The front edge of a display telescope is the raw end of a plastic tube, in plain view of visitors. It needs a neat bronze-coloured finish.

- The tube's end is 189 mm outside and 185 mm inside, with both corners broken by 0.5 mm.
- Gold film, 0.3 mm thick, covers the tube's outside and stops 9.5 mm behind the front edge. No bare tube wider than about 1 mm may show between film and trim.
- The 185 mm opening must stay free.
- The trim fits from the front, after the optics are in.
- It may be touched by hands but carries no load. Quantity: six a year.

A band with a small inward lip covers both visible surfaces of the tube's end, and the lip sets its depth when it is pushed on. It is bored and turned on the end of a thick aluminium tube, then parted off. That gives crisp, round edges with no seam, which a rolled strip would have.

The bore is 189.4 mm, so 0.2 mm all round is left for adhesive. The band reaches 9 mm back from the tube's edge and leaves a 0.5 mm line before the film. It therefore never rides up on the film or lifts its edge.

Band and lip are both 1 mm thick. At 191.4 mm outside, the band stands 0.9 mm above the film, enough to read as a separate rim. The lip ends at 185 mm, level with the tube's bore, so the opening loses nothing. Left sharp, a turned and parted edge can cut a hand, so all edges of the rim are broken by 0.2 mm before painting. Bronze paint finishes it.

CAD program (OpenSCAD, mm):

```openscad
// Aperture rim. A band round the barrel's end, with a lip that lies on its front edge.

$fn = 360;

BARREL_D = 189;
SEAT_D = 185;
RIM_L = 10;  // the trim that caps the barrel's thin front edge
RIM_WALL = 1;
CEMENT_PLAY = 0.4;
RIM_EDGE = 0.2;  // broken off every edge, so that none cuts a hand

RIM_BORE = BARREL_D + CEMENT_PLAY;
RIM_D = RIM_BORE + 2 * RIM_WALL;
RIM_REAR = RIM_WALL - RIM_L;

rotate_extrude()
    polygon([
        [SEAT_D / 2 + RIM_EDGE, 0],
        [RIM_BORE / 2, 0],
        [RIM_BORE / 2, RIM_REAR + RIM_EDGE],
        [RIM_BORE / 2 + RIM_EDGE, RIM_REAR],
        [RIM_D / 2 - RIM_EDGE, RIM_REAR],
        [RIM_D / 2, RIM_REAR + RIM_EDGE],
        [RIM_D / 2, RIM_WALL - RIM_EDGE],
        [RIM_D / 2 - RIM_EDGE, RIM_WALL],
        [SEAT_D / 2 + RIM_EDGE, RIM_WALL],
        [SEAT_D / 2, RIM_WALL - RIM_EDGE],
        [SEAT_D / 2, RIM_EDGE]
    ]);
```
